Two ovens stand one over the other, and the lower one exhausts into the upper. We need the connecting pipe, 6 a year.

Heights are from the top of the lower oven's inner liner. That liner and the upper one are 1 mm sheet with openings 112 across. The upper liner's underside is at 115. On the way, the pipe passes mineral wool, the lower oven's roof at 52 to 55, a 5 mm air gap, and the upper oven's floor at 60 to 62. Both skins have 120.4 holes on the same axis.

The flow is 45 m³/h at up to 130 °C, and may carry traces of solvent. No hot air should get into the wool. The pipe carries no load and is never taken out.

The pipe is a length of stock tube: 304, 120 across with a 2 mm wall, sawn square to 109. A ring of silicone sponge is glued on each end: 112 inside, 120 outside, 4 thick, good to 200 °C. The model shows the tube alone, where it stands, from 3 to 112, and leaves out the rings and the skins. Stainless stands the heat and the solvent traces without a coating.

At its nominal size the outside clears the skins' holes by 0.2 all round. Stock tube of this size can run 0.6 or more over, though, and then it does not enter them. The ovens' designer is therefore asked to open both skins' holes to 121.5, which still centres the pipe over the liners' openings. The bore is 116, wider than the 112 openings. Each end therefore stands over a full ring of liner and needs no flange, but bare ends would not surely keep the air out of the wool, so the rings seal them. At 45 m³/h the air moves at 1.2 m/s.

A bare pipe of 115 would fill the space between the liners exactly. Warmed by 110 K it would grow 115 x 17e-6 x 110 = 0.2 mm, which the thin liner sheets would have to take up.

That would leave nothing for the saw cut or for the setting of two sheet-metal ovens, which can be 1 mm out. A pipe too short lets hot air into the wool, and one too long carries the upper oven. So it is cut to 109. Pressed to 3 each, the rings fill the 115, and they take up 1 mm either way as well as the growth, which is 0.2 at this length too. In a space of 114 with the pipe hot they are pressed to (114 - 109.2) / 2 = 2.4, and in one of 116 with the pipe cold to (116 - 109) / 2 = 3.5, which still seals.

The model, in CadQuery:

```python
"""Flue pipe 0."""

import cadquery as cq

FRAME_TOP = 1760
ROOF_T = 2
ROOF = FRAME_TOP + ROOF_T
STACK_D = 120
ELBOW_X = ((830, 1400), (1830,), (3380,), (4930,))
OVENS = ((1075, 490, 500, 5, 135, ELBOW_X[0][1]), (995, 905, 1000, 12, 30, ELBOW_X[0][0]), (2542, 1075, 1000, 15, 0, ELBOW_X[1][0]),
         (4092, 1090, 1000, 18, 0, ELBOW_X[2][0]), (5630, 928, 1000, 21, 0, ELBOW_X[3][0]))
OVEN_H = 410
WOOL = 55
SEAL_T = 3  # of the sponge ring glued on each end, when pressed; 4 when free

k = 0

top = ROOF if k else OVENS[1][1] + WOOL
pipe = (
    cq.Workplane("XY", origin=(0, 0, SEAL_T))
    .circle(STACK_D / 2)
    .circle((STACK_D - 4) / 2)
    .extrude(top - OVENS[k][1] - OVEN_H + WOOL - 2 * SEAL_T)
)

result = pipe
```
